Two of these close the ends of a date stamp's printing unit and turn it over on each press, so 1,000,000 are needed a year. From the wheel axis, with x from the stamp's middle, the inner face at x 11.75 takes the axle's 3 mm stud on the axis and the backing bar's 3 × 1.2 mm tenon 13.8 mm above it, and a wheel's gate stub circles against it at 3.1 mm radius; 9.5 mm above the axis a handle leg with a 3.2 mm hole, from x 17.6 outward, presses with up to 40 N. The ABS frame has a channel from x 14.1 to 15.6, a slot 3.2 to 3.3 mm wide on to 17.1, and two studs that roll 3 mm pins, set at 4 mm radius round the leg's hole, through half a turn; at the bar end the foot leaves x 12.9 at 16.2 mm from the axis, widening to 14.1 at 14.2 mm. At rest the bar end faces the ink pad's tray, whose mouth, 15.9 mm above the axis, leaves x 12.9.

Acetal slides well on the ABS frame and is tough enough for moulded pins, so no steel pins are fitted. The trunnion runs through the slot into the leg and ends at x 19. With 40 N at a lever of 2.7 mm, its root sees 40 × 2.7 / 2.65 = 41 MPa, against a yield of about 65.

The guide pin, 4 mm below, ends at 16.9 inside the slot. The two side pins end at 15.4, so they meet the studs but stay out of the slot.

The plate is 1.4 mm thick round the wheel axis and thicker at the hub, then slants in to 12.6 to pass the foot and the tray's mouth. A 2 mm core keeps the boss from sinking. Countersunk holes take the spread ends of axle and bar, and a ring groove 0.6 mm deep clears the gate stub.

The shape is symmetrical front to back, so one injection mould, opening along the pins, serves both ends.

The part in CadQuery (millimetres):

```python
"""Cheek."""

import math

import cadquery as cq

PLAY = 0.15  # a side, between mouldings that pass each other
FIT = 0.1  # a side, in bearings, on the handle's guides and where the slots square the type; end play of each wheel
EDGE = 0.3  # broken edges and small lands
PIVOT_Z, WHEEL_Z = 27.6, 18.1
PIN_D, PIN_CIRCLE = 3, 4  # the three pins of a cheek are a lantern pinion of this pitch radius
TRAY_Z = 34
WHEEL_T = 0.8  # the thinnest disc that fills in acetal
WIDE, NARROW = 6.8, 2.6  # widths of the bands; each drum is longer by PLAY
DIVIDER_T = 0.3
NARROW_X = DIVIDER_T / 2 + FIT + PLAY + NARROW + WHEEL_T  # outer faces of the wheels
WIDE_X = NARROW_X + FIT + PLAY + WIDE + WHEEL_T
JOURNAL_D = 3
GATE_R, GATE_ROOM, GATE_TRACK = 3.1, 0.6, 1.8  # a wheel's gate; depth and width of the room that its vestige runs in
CHEEK_X, CHEEK_T, CHEEK_R = WIDE_X + FIT, 1.4, 5.7
HUB_X, HUB_DROP, CHEEK_TOP_X, CHEEK_TOP_Y = 13.9, 2.7, 12.6, 2.6
BOSS_D, BOSS_X, CORE_D, GUIDE_PIN_X, TRUNNION_X = 5.4, 15.4, 2, 16.9, 19
NECK, FLARE = 0.8, 0.4  # of the staked ends of axle and bar
TENON_W = 3
TENON_H = 1.2
TENON_Z = 13.8
# sections of the studs of axle and bar
JOURNAL = cq.Sketch().circle(JOURNAL_D / 2)
TENON = cq.Sketch().push([(0, TENON_Z)]).rect(TENON_W, TENON_H).reset().vertices().fillet(EDGE).reset()


def stake(section, recess):
    """The hole for a stud through the right cheek, spread into a countersink, with a recess."""
    return (
        cq.Workplane("YZ", origin=(CHEEK_X, 0, 0))
        .placeSketch(section)
        .extrude(NECK)
        .copyWorkplane(cq.Workplane("YZ", origin=(CHEEK_X + NECK, 0, 0)))
        .placeSketch(section)
        .extrude(FLARE, taper=-45)
        .faces(">X")
        .wires()
        .toPending()
        .extrude(recess)
    )


def gate_track():
    """A ring groove in the cheek's inner face, in which the wide wheel's gate runs free."""
    mouth = GATE_TRACK / 2
    floor = mouth - GATE_ROOM / math.tan(math.radians(80))
    return (
        cq.Workplane("XY")
        .polyline([
            (CHEEK_X, GATE_R - mouth),
            (CHEEK_X + GATE_ROOM, GATE_R - floor),
            (CHEEK_X + GATE_ROOM, GATE_R + floor),
            (CHEEK_X, GATE_R + mouth),
        ])
        .close()
        .revolve(360, (0, 0, 0), (1, 0, 0))
    )


def make_cheek():
    """The right cheek, with the wheel axis at its origin; the left one is the same piece turned round."""
    pivot, top = PIVOT_Z - WHEEL_Z, TRAY_Z - WHEEL_Z
    cheek = (
        cq.Workplane("YZ", origin=(CHEEK_X, 0, 0))
        .pushPoints([(0, pivot / 2)])
        .slot2D(pivot + 2 * CHEEK_R, 2 * CHEEK_R, 90)
        .extrude(HUB_X - CHEEK_X)
        .polyline([
            (CHEEK_R - 0.5, pivot),
            (CHEEK_TOP_Y, top),
            (-CHEEK_TOP_Y, top),
            (-CHEEK_R + 0.5, pivot),
        ])
        .close()
        .extrude(HUB_X - CHEEK_X)
    )

    # thin below the hub, and slanted above it to pass the tray and the foot
    x = CHEEK_X + CHEEK_T
    profile = (
        cq.Workplane("XZ")
        .polyline([
            (CHEEK_X, -CHEEK_R - 1),
            (x, -CHEEK_R - 1),
            (x, pivot - HUB_DROP),
            (HUB_X, pivot - HUB_DROP),
            (HUB_X, pivot + BOSS_D / 2 + EDGE),
            (CHEEK_TOP_X, top),
            (CHEEK_X, top),
        ])
        .close()
        .extrude(CHEEK_R + 1, both=True)
    )
    cheek = cheek.intersect(profile)

    # boss and side pins
    pins = (
        cq.Workplane("YZ", origin=(CHEEK_X, 0, pivot))
        .circle(BOSS_D / 2)
        .extrude(BOSS_X - CHEEK_X)
        .pushPoints([(-PIN_CIRCLE, 0), (PIN_CIRCLE, 0)])
        .circle(PIN_D / 2)
        .extrude(BOSS_X - CHEEK_X)
    )
    for z, end in (pivot - PIN_CIRCLE, GUIDE_PIN_X), (pivot, TRUNNION_X):  # guide pin and trunnion
        pin = (
            cq.Workplane("YZ", origin=(CHEEK_X, 0, z))
            .circle(PIN_D / 2)
            .extrude(end - CHEEK_X)
            .faces(">X")
            .chamfer(EDGE)
        )
        pins = pins.union(pin)
    cheek = cheek.union(pins)

    # the boss is cored out
    core = (
        cq.Workplane("YZ", origin=(CHEEK_X, 0, pivot))
        .circle(CORE_D / 2)
        .extrude(HUB_X - CHEEK_X, taper=1)
    )
    return (
        cheek.cut(core)
        .cut(stake(JOURNAL, CHEEK_T))
        .cut(stake(TENON, CHEEK_T))
        .cut(gate_track())
    )


result = make_cheek()
```
